On a vacuum lifting frame, a 60 x 60 mm steel beam runs level behind the glass and must be joined at its middle to a round mounting plate, 200 mm across, that lies flat behind it. A rotary air union, 38 mm in diameter, comes through the plate's centre into the beam, whose rear wall is bored 40 mm there. Hoses leave the beam's rear by 25 mm holes, 178 mm either side of the middle. A 400 kg pane spread over the cups bends the beam with about 1.2 kN m at this joint. Design the joining piece; 100 a year are needed, for outdoor work.

The beam is weakest exactly where it is held, because the union's hole takes most of its rear wall. A second tube round it carries the load past that hole.

I use 70 x 70 x 4.5 mm tube in mild steel. Its inside is 61 mm, which gives the beam 1 mm of play. The weld bead inside ordinary square tube can stand higher than that, and the mill's tolerances can use up the play too. So the tube must be ordered with its inside bead removed, and each batch tried with a piece of beam before it is sawn. The beam then slides in with no machining. It is pushed against the rear wall and welded at both ends, where the beam is whole again.

The length is 310 mm. That is 55 mm beyond the plate on each side, and it still stops 10 mm short of the hose holes, which leaves room for the weld.

The only other work is a 40 mm hole in the middle of the rear wall, 1 mm clear of the union all round. The front wall stays closed. The sleeve is sawn, bored, welded to plate and beam, and powder-coated with them.

CAD program (build123d, mm):

```python
"""Beam sleeve, drawn on end: its length runs along z from 0, so its middle is at z = 155. X points toward the glass, and the bored rear wall is at -x."""

import math
from build123d import *

FRONT = (1, 0, 0)
LEFT = (0, 1, 0)
UP = (0, 0, 1)
ON_BASE = (Align.CENTER, Align.CENTER, Align.MIN)
G18, G14 = 9.73, 13.16  # major diameters of the pipe threads G1/8 and G1/4 (ISO 228)
TAP_DRILL = {3: 2.5, 4: 3.3, 5: 4.2, 6: 5, 8: 6.8, 10: 8.5, 16: 14, 20: 18.5, 24: 22, G18: 8.8, G14: 11.8}


def sin(angle):
    return math.sin(math.radians(angle))


def cos(angle):
    return math.cos(math.radians(angle))


def tan(angle):
    return math.tan(math.radians(angle))


def hole(at, along, d, depth, kind="drilled", drilled=0):
    """A drilled, tapped, reamed or bored hole. A blind one is drilled on to the depth `drilled`, and ends in the drill's point."""
    return {"at": at, "along": along, "d": d, "depth": depth, "kind": kind, "drilled": drilled}


def at(x, y, z, axis=UP, across=None):
    """A place whose Z lies along axis, and its X along across."""
    return Location(Plane((x, y, z), x_dir=across or (FRONT if abs(tuple(axis)[0]) < 0.5 else LEFT), z_dir=axis))


SLEEVE = (70, 70, 4.5)
INNER_CORNER = 2
UNION_D = 38
UNION_HOLE = UNION_D + 2
SLEEVE_LENGTH = 310
SLEEVE_HOLES = [hole((-SLEEVE[0] / 2, 0, SLEEVE_LENGTH / 2), FRONT, UNION_HOLE, SLEEVE[2], "bored")]


def drill(holes):
    """Cuts the holes in the part that is being built."""
    for h in holes:
        with Locations(at(*h["at"], h["along"])):
            Cylinder(h["d"] / 2, h["depth"], align=ON_BASE, mode=Mode.SUBTRACT)
            if h["drilled"]:
                core = (TAP_DRILL[h["d"]] if h["kind"] == "tapped" else h["d"]) / 2
                Cylinder(core, h["drilled"], align=ON_BASE, mode=Mode.SUBTRACT)
                with Locations((0, 0, h["drilled"])):
                    Cone(core, 0, core / tan(59), align=ON_BASE, mode=Mode.SUBTRACT)


section = SLEEVE
length = SLEEVE_LENGTH
holes = SLEEVE_HOLES
mitres = (0, 0)

width, height, wall = section
with BuildPart() as part:
    with BuildSketch(Plane.XY.offset(-2 * width)):
        RectangleRounded(width, height, wall + INNER_CORNER)
        RectangleRounded(width - 2 * wall, height - 2 * wall, INNER_CORNER, mode=Mode.SUBTRACT)
    extrude(amount=length + 4 * width)
    for z, mitre, keep in zip((0, length), mitres, (Keep.TOP, Keep.BOTTOM)):
        split(bisect_by=Plane((0, 0, z), z_dir=(-sin(mitre), 0, cos(mitre))), keep=keep)
    drill(holes)

result = part.part
```
